Two of these beams support the thin centre panel of a mobile platform's deck. The batteries lie below, so the beams must come out from above, with the rest of the frame left standing.

From the beam's middle, along its length:
- frame rails face each other at ±185 mm;
- a 5 mm shelf on each rail reaches in to ±165.5 mm, with its upper face 20 mm below the deck panel's underside;
- each shelf has a through M5 thread at ±175 mm, on the beam's centre line;
- the panel lies flat on the beam, so nothing may stand above it.

The payload is 100 kg (981 N). It may stand at mid-length, and in the worst case over one beam alone. The platform works indoors. Quantity: 20 a year.

The shelves leave exactly 20 mm of height, which suits a standard 20 x 20 mm slotted profile in 6063-T6, cut from bar.

With the whole payload on one beam, the moment is 981 x 350/4 = 86 N m. The section modulus of about 770 mm³ gives 112 MPa, below the alloy's proof stress of about 170, and the beam sags 1.7 mm. Shared between two beams, both figures halve.

I saw it to 369 mm, so it drops between the rails with 0.5 mm to spare at each end. One screw at each end, at ±175 mm, holds it down on its shelf. The 5.5 mm holes have counterbores of 9 mm, 6.35 mm deep, so an M5 cap head sits below the panel. All screws are then reached from above. The ends carry no screws, so their cores stay untapped.

The part in CadQuery (millimetres):

```python
"""Deck beam. It lies along z with its middle at the origin; its top, with the counterbores, faces +y."""

import cadquery as cq

M5 = 5
M5_CLEAR = 5.5
TAP_DRILL = {5: 4.2, 8: 6.8}
DECK = 750
SEAM = DECK / 4
TAB = 15
BAR, SLOT, SLOT_LIP, SLOT_DEEP, SLOT_WIDE, SLOT_SIDE, BAR_R = 20, 5.2, 1.8, 6.35, 11, 3.4, 1
BOLT_SINK = 9  # counterbore for a cap screw
INNER = SEAM + TAB / 2  # middles of the rails
CROSS_RAIL = 2 * INNER - BAR
BEAM_L = CROSS_RAIL - 1
BEAM_SCREW_X = INNER - BAR
SIDES = (1, -1)

flank = [(SLOT / 2, 0), (SLOT / 2, SLOT_LIP), (SLOT_WIDE / 2, SLOT_LIP), (SLOT_WIDE / 2, SLOT_SIDE), (SLOT / 2, SLOT_DEEP)]
groove = flank + [(-a, deep) for a, deep in reversed(flank)]

slot = (
    cq.Workplane("XY")
    .polyline([(a, BAR / 2 - deep) for a, deep in groove])
    .close()
    .extrude(BEAM_L / 2, both=True)
)

bar = cq.Workplane("XY").box(BAR, BAR, BEAM_L).edges("|Z").fillet(BAR_R)
for side in range(4):
    bar = bar.cut(slot.rotate((0, 0, 0), (0, 0, 1), 90 * side))
bar = bar.faces(">Z").workplane(origin=(0, 0, 0)).hole(TAP_DRILL[M5])

result = (
    bar.copyWorkplane(cq.Workplane("ZX", origin=(0, BAR / 2, 0)))
    .pushPoints([(s * BEAM_SCREW_X, 0) for s in SIDES])
    .cboreHole(M5_CLEAR, BOLT_SINK, SLOT_DEEP)
)
```
